The tilt encoder's read head needs a firm seat on the end of a bearing cartridge. z = 0 is the cartridge's end face, outward positive, centred on the shaft.

**Cartridge:** 116 mm outside, 95 mm bore, six M4 on a 105 mm circle, the first at 0°. The bearing's outer ring ends at z −3 and must be free to move 1 mm outward.

**Rotating hub:** 70 mm diameter, with a 96 mm flange from z 5.5 to 11.5. The 100 mm encoder ring follows, to z 21.5.

**To be carried:** the read head, 17 mm high, its middle level with the ring's, on M3 at (63, ±9); a slip ring's M4 stop screw at (−66, 0); two M4 pillars at (±38, −52).

Room: 185 mm diameter. Loads are only cable pull and slip ring drag. Dry laboratory; 30 a year.

The ring's middle is at z 16.5 and the read head is 17 mm high, so its seat must be at z 8. That fixes the plate's thickness over the cartridge. The hub's flange already begins at 5.5, so the middle must be sunk.

I turn the plate from 6061-T6 tube: 150 mm outside, with a recess of 114 mm down to z 3.5. The recess leaves 2 mm under the hub flange. It also takes the six M4 heads, which end at z 7.5, below the encoder ring, and pass the flange 1 mm away.

A 94.9 mm spigot centres the plate in the cartridge. It is only 2 mm long, so the bearing keeps its 1 mm of travel. The 86 mm bore clears the 70 mm hub.

The outer rim keeps its full 8 mm, and the M3 and M4 threads go right through it. All are drilled from the read head's side.

The model, in FreeCAD:

```python
"""Encoder plate."""

import FreeCAD as App
import Part
from FreeCAD import Vector
from math import cos, radians, sin

CLEARANCE = {3: 3.4, 4: 4.5, 5: 5.5, 6: 6.6, 8: 9}
LEAD = 0.5  # lead-in chamfer
BEARING_OD = 95
LIP_D = 86
FLOAT = 1
CARTRIDGE_FLANGE_D = 150
CAP_SPIGOT = 4
CAP_PCD = 105
ENCODER_PLATE_T, ENCODER_RECESS_D, ENCODER_PLATE_FLOOR = 8, 114, 3.5  # the recess takes the hub's flange and the plate's screws
READER_PITCH = 18
READER_R = 63
STOP_R = 66
STOP_THREAD = 4
PILLAR_SPOTS = [(-38, -52), (38, -52)]


def drill(d, face, spots, depth):
    """Cutters for through holes, from the height of their face down."""
    depth += 0.5
    return [Part.makeCylinder(d / 2, depth, Vector(x, y, face - depth)) for x, y in spots]


def polar(r, angle):
    return r * cos(radians(angle)), r * sin(radians(angle))


def ring(pcd, count, start=0):
    return [polar(pcd / 2, start + 360 * k / count) for k in range(count)]


CAP_SCREWS = ring(CAP_PCD, 6, 0)
READER_SPOTS, STOP_SPOT = [(READER_R, -READER_PITCH / 2), (READER_R, READER_PITCH / 2)], [(-STOP_R, 0)]
ENCODER_SPIGOT = CAP_SPIGOT - 2 * FLOAT

spigot_r = (BEARING_OD - 0.1) / 2
flange_r = CARTRIDGE_FLANGE_D / 2
recess_r = ENCODER_RECESS_D / 2
lip_r = LIP_D / 2

# half section as (r, z)
outline = [
    # outside, z rising
    (spigot_r - LEAD, -ENCODER_SPIGOT),
    (spigot_r, -ENCODER_SPIGOT + LEAD),
    (spigot_r, 0),
    (flange_r - LEAD, 0),
    (flange_r, LEAD),
    (flange_r, ENCODER_PLATE_T - LEAD),
    (flange_r - LEAD, ENCODER_PLATE_T),
    # inside, z falling
    (recess_r + LEAD, ENCODER_PLATE_T),
    (recess_r, ENCODER_PLATE_T - LEAD),
    (recess_r, ENCODER_PLATE_FLOOR),
    (lip_r + LEAD, ENCODER_PLATE_FLOOR),
    (lip_r, ENCODER_PLATE_FLOOR - LEAD),
    (lip_r, -ENCODER_SPIGOT + LEAD),
    (lip_r + LEAD, -ENCODER_SPIGOT),
]
points = [Vector(r, 0, z) for r, z in outline]
half_section = Part.Face(Part.makePolygon(points + points[:1]))
piece = half_section.revolve(Vector(0, 0, 0), Vector(0, 0, 1), 360)

holes = [
    *drill(CLEARANCE[4], ENCODER_PLATE_FLOOR, CAP_SCREWS, ENCODER_PLATE_FLOOR),  # flange
    *drill(3, ENCODER_PLATE_T, READER_SPOTS, ENCODER_PLATE_T),  # read head
    *drill(STOP_THREAD, ENCODER_PLATE_T, STOP_SPOT, ENCODER_PLATE_T),  # slip ring stop
    *drill(4, ENCODER_PLATE_T, PILLAR_SPOTS, ENCODER_PLATE_T),  # pillars
]

result = piece.cut(holes)
Part.show(result)
```
